On each side of a tow tractor an upright steel tube has four 16 mm tool holes in its outer face that must be covered after assembly, yet stay reachable for service. The face is flat over a width of 67 mm. From the middle of the cover's four M4 threads, which stand 44 mm apart across and 304 mm apart in height, the tool holes lie 14.5 mm to either side, 89 mm below and 111 mm above. This is nearly the widest part of the vehicle, so passing trolleys and cartons will rub along it, and it should still look good after years. 300 a year.

A cover that gets rubbed shouldn't rely on paint. I use 2 mm stainless steel 304, laser-cut and polished: a scratch exposes only more of the same metal and can be polished out.

The strip is 64 mm wide, just inside the tube's 67 mm flat, so it lies down without rocking on the rounded edges. The tool holes reach 22.5 mm from the middle, and it covers them with 9.5 mm to spare on each side.

Its length is 358 mm with fully round ends, so no corner can catch a carton. The M4 holes are 4.5 mm and sit near those ends, with about 7 mm of metal left to the curved edge. Four screws and the strip is off again. It is symmetric both ways, so it can't be fitted wrong and suits either side.

The model, in FreeCAD:

```python
"""Bright strip."""

import FreeCAD as App
import Part
from FreeCAD import Vector

CLEAR = {3: 3.4, 4: 4.5, 5: 5.5, 6: 6.6, 8: 9, 10: 11, 12: 13.5}  # ISO 273 clearance holes
SKIN = 2  # thickness of the strip
STRIP_L = 358
STRIP_W = 64
STRIP_HOLES = (44, 304)


def grid(at, pitch):
    return [(at[0] + i * pitch[0] / 2, at[1] + j * pitch[1] / 2) for i in (-1, 1) for j in (-1, 1)]


def holes(shape, spots, d, n0, n1):
    """Cuts round holes along z from n0 to n1."""
    return shape.cut([Part.makeCylinder(d / 2, n1 - n0, Vector(x, y, n0)) for x, y in spots])


r = STRIP_W / 2
y = STRIP_L / 2 - r  # centres of the round ends
outline = Part.Wire([
    Part.LineSegment(Vector(r, -y, 0), Vector(r, y, 0)).toShape(),
    Part.Arc(Vector(r, y, 0), Vector(0, y + r, 0), Vector(-r, y, 0)).toShape(),
    Part.LineSegment(Vector(-r, y, 0), Vector(-r, -y, 0)).toShape(),
    Part.Arc(Vector(-r, -y, 0), Vector(0, -y - r, 0), Vector(r, -y, 0)).toShape(),
])
strip = Part.Face(outline).extrude(Vector(0, 0, SKIN))
strip = holes(strip, grid((0, 0), STRIP_HOLES), CLEAR[4], 0, SKIN)

result = strip
Part.show(result)
```
